This piece takes the hose of a dental air motor, leads drive air at 0.3 MPa to a rotary valve, returns the exhaust and passes water and chip air forward. Heights run forward from its rear face; x, y from the axis, in mm.

- Hose nut: thread 14.1 mm, pitch 0.706 mm, at 1 to 8.
- Tubes, ending at height 4: exhaust 4.53 mm at (−2.8, −1.5); drive 4.03 mm at (3.2, −1.5); two spray tubes of 1.6 mm at radius 4.8, 65° and 115°.
- Spray lines: 1 mm outside, in line with the spray tubes, from height 11 forward. All four spray joints must be permanently tight.
- End cap: bore 15 mm at 10.4 to 14.5, with a 14.2 mm lip behind. Pull 50 N.
- Valve: turns around this piece; its cup is 8.25 mm across, at 19 to 22, and is sealed by an O-ring (bore 6.5, cord 1 mm).
- Valve spring: 4.5 mm across, seated at 17.8.
- Exhaust arrives around the valve.
- Steam at 135 °C; 5,000 a year.

Stainless 303 turns and drills easily and takes silver solder, which seals the fine tubes and lines in sockets 0.05 mm wider than they are. The large tubes press into 4 mm deep sockets.

Every passage is straight and drilled in a jig from the ends, so there are no cross holes to plug. Drive air takes a 2 mm hole that slants from its socket to the middle, into the 4.8 mm well where the valve spring sits. Exhaust takes a 3.4 mm hole that slants outward.

The head is 15.04 mm across for a press fit and bears on the cap's lip when the hose is pulled.

In front stands a boss of 8.15 mm, with 0.1 mm of play in the valve's cup. Its O-ring groove, 6.5 mm across, squeezes the cord by 12 %. Behind the boss the stem narrows to 6 mm, because the exhaust hole's mouth comes within 3.3 mm of the axis.

The model, in OpenSCAD:

```openscad
// Connector.

$fn = 96;

CONNECTOR_Z = 7.6;
EDGE = 0.2;
HOSE_D = 14.1;
HOSE_FROM = 1;
HOSE_TO = 8;
NECK_D = 13.2;
EXHAUST_D = 4.5;
EXHAUST_AT = [-2.8, -1.5];
DRIVE_D = 4;
DRIVE_AT = [3.2, -1.5];
SOCKET_L = 4;
SOCKET_DRILL_L = 4.6;
SPRAY_R = 4.8;
SPRAY_ANGLES = [65, 115];  // water, chip air

// connector's head in the cap
HEAD_D = 15;
HEAD_PRESS = 0.04;
HEAD_FROM = 10.4;
HEAD_TO = 14.5;

// air passages; the feed limits the free speed
FEED_D = 2;
VENT_D = 3.4;
VENT_R = 5;

// straight spray passages
SPRAY_SOCKET = 1.65;
RISER_D = 0.9;

// the boss that carries the valve
STEM_D = 6;
BOSS_FROM = 18.8;
BOSS_TO = 21.5;
BOSS_PLAY = 0.1;

// O-ring bore and cord, squeezed 12 %; groove for a 1 mm cord
FEED_SEAL = [6.5, 1];
FEED_SEAL_Z = 27.7;
SEAL_W = 1.3;

VALVE_L = 8;
VALVE_FACE_Z = 34.6;
CUP_D = 8.25;
CUP_L = 3;
VALVE_SPRING_L = 4.2;
SPRING_WELL_D = 4.8;
LINE_SOCKET = 1.05;
LINE_IN_HEAD = 3.5;
VALVE_Z = VALVE_FACE_Z - VALVE_L;
VALVE_SPRING_Z = VALVE_Z + CUP_L - VALVE_SPRING_L;

EPS = 0.01;

function polar(r, angle) = [r * cos(angle), r * sin(angle)];

// Outline of a diameter with a chamfer at each end.
function plain(d, z0, z1, edge = EDGE) =
    [[d - 2 * edge, z0], [d, z0 + edge], [d, z1 - edge], [d - 2 * edge, z1]];

// Revolves an outline of [diameter, z] that is closed along the axis.
module solid(outline) {
    rotate_extrude()
        polygon(concat(
            [[0, outline[0][1]]],
            [for (p = outline) [p[0] / 2, p[1]]],
            [[0, outline[len(outline) - 1][1]]]));
}

// Hole that opens at the bottom face.
module hole(d, at, depth) {
    translate([at[0], at[1], -EPS])
        cylinder(d = d, h = depth + EPS);
}

// Hole that runs through two points.
module slanted(d, start, end) {
    way = end - start;
    translate(start)
        rotate([0, acos(way[2] / norm(way)), atan2(way[1], way[0])])
            translate([0, 0, -0.4])
                cylinder(d = d, h = norm(way) + 1);
}

SPRAYS_AT = [for (a = SPRAY_ANGLES) polar(SPRAY_R, a)];
BOSS_D = CUP_D - BOSS_PLAY;
SEAL_Z = FEED_SEAL_Z - CONNECTOR_Z;
CONNECTOR_OUTLINE = concat(
    [
        [NECK_D - 2 * EDGE, 0], [NECK_D, EDGE],
        [NECK_D, HOSE_FROM], [HOSE_D, HOSE_FROM + 0.45],
        [HOSE_D, HOSE_TO - 0.45], [NECK_D, HOSE_TO],
        [NECK_D, HEAD_FROM]
    ],
    plain(HEAD_D + HEAD_PRESS, HEAD_FROM, HEAD_TO, 0.15),
    [
        [STEM_D, HEAD_TO], [STEM_D, BOSS_FROM],
        [BOSS_D, BOSS_FROM], [BOSS_D, SEAL_Z - SEAL_W / 2],
        [FEED_SEAL[0], SEAL_Z - SEAL_W / 2], [FEED_SEAL[0], SEAL_Z + SEAL_W / 2],
        [BOSS_D, SEAL_Z + SEAL_W / 2], [BOSS_D, BOSS_TO - EDGE],
        [BOSS_D - 2 * EDGE, BOSS_TO]
    ]);
WELL_Z = VALVE_SPRING_Z - CONNECTOR_Z;
VENT_AT = EXHAUST_AT / norm(EXHAUST_AT) * VENT_R;

module connector() {
    difference() {
        solid(CONNECTOR_OUTLINE);

        translate([0, 0, WELL_Z])
            cylinder(d = SPRING_WELL_D, h = BOSS_TO - WELL_Z + EPS);

        for (socket = [[EXHAUST_D, EXHAUST_AT], [DRIVE_D, DRIVE_AT]]) {
            hole(socket[0], socket[1], SOCKET_L);
            hole(socket[0] - 0.2, socket[1], SOCKET_DRILL_L);
        }

        slanted(FEED_D, [DRIVE_AT[0], DRIVE_AT[1], SOCKET_L - 1], [0, 0, WELL_Z]);
        slanted(VENT_D, [EXHAUST_AT[0], EXHAUST_AT[1], SOCKET_L - 1],
                [VENT_AT[0], VENT_AT[1], HEAD_TO]);

        for (at = SPRAYS_AT) {
            hole(SPRAY_SOCKET, at, SOCKET_L);
            hole(RISER_D, at, HEAD_TO + EPS);
            translate([at[0], at[1], HEAD_TO - LINE_IN_HEAD])
                cylinder(d = LINE_SOCKET, h = LINE_IN_HEAD + EPS);
        }
    }
}

connector();
```
